A row of these blocks forms the poles of a linear motor track, facing iron teeth that pass above.

Requirements, from the centre of one pole on the steel plate:

- Pole pitch 15 mm along the travel. The ends slant 10 degrees from square to soften cogging.
- Room under a non-magnetic cover: 9.6 mm wide and 3.8 mm high, with 0.3 mm inside corner radii. Keep 0.05 mm free under and over the block.
- The teeth are 8 × 8 mm. Their tips run 0.6 mm above the cover, which is 0.2 mm thick.
- At least 1.0 T in that gap.
- Thrust on one block up to 17 N along the travel.
- North and south poles alternate; one part number must serve both.
- Ambient 0 to 40 °C, sealed in resin.
- 24,000 a year.

Only 3.7 mm of height remains between the two bond lines, so the field needs sintered NdFeB. With 1.43 T remanence and 0.9 mm of air, cover and glue, the gap field is 1.43 × 3.7 / (3.7 + 1.05 × 0.9) = 1.14 T.

The block is 9 mm wide. That covers the 8 mm tooth with 0.5 mm to spare on each side, and its upper edges just clear the cover's corner radii. It is 13 mm long, which leaves 2 mm to the next pole; the effect of this length on cogging is to be measured. The slanted ends shift by 9 × tan 10° = 1.6 mm across the width, so a tooth meets each pole gradually.

Thrust puts 17 N / 117 mm² = 0.15 MPa on the glue, which is little. The block is plain, without holes, as suits pressing and grinding. It is magnetised only after gluing, so one part serves both poles.

The model, in build123d:

```python
"""Magnet. Its origin is the middle of its underside, which lies 0.05 mm above the steel plate."""

from math import radians, tan
from build123d import *

SKEW = 10  # of the ends; the magnets slant alike, against cogging
SLANT = -tan(radians(SKEW))
COVER_H = 4
COVER_T = 0.2
BOND = 0.05  # glue and plating under and over a magnet
MAGNET_ROOM = COVER_H - COVER_T
MAGNET_L, MAGNET_W, MAGNET_T = 13, 9, MAGNET_ROOM - 2 * BOND  # grade N52M


def skewed(width, start, end):
    """Corners of a strip along y whose ends slant by SKEW."""
    half = width / 2
    return [(x, y + x * SLANT) for x, y in ((-half, start), (half, start), (half, end), (-half, end))]


thickness = MAGNET_T

with BuildPart() as magnet:
    with BuildSketch():
        Polygon(*skewed(MAGNET_W, -MAGNET_L / 2, MAGNET_L / 2), align=None)
    extrude(amount=thickness)

result = magnet.part
```
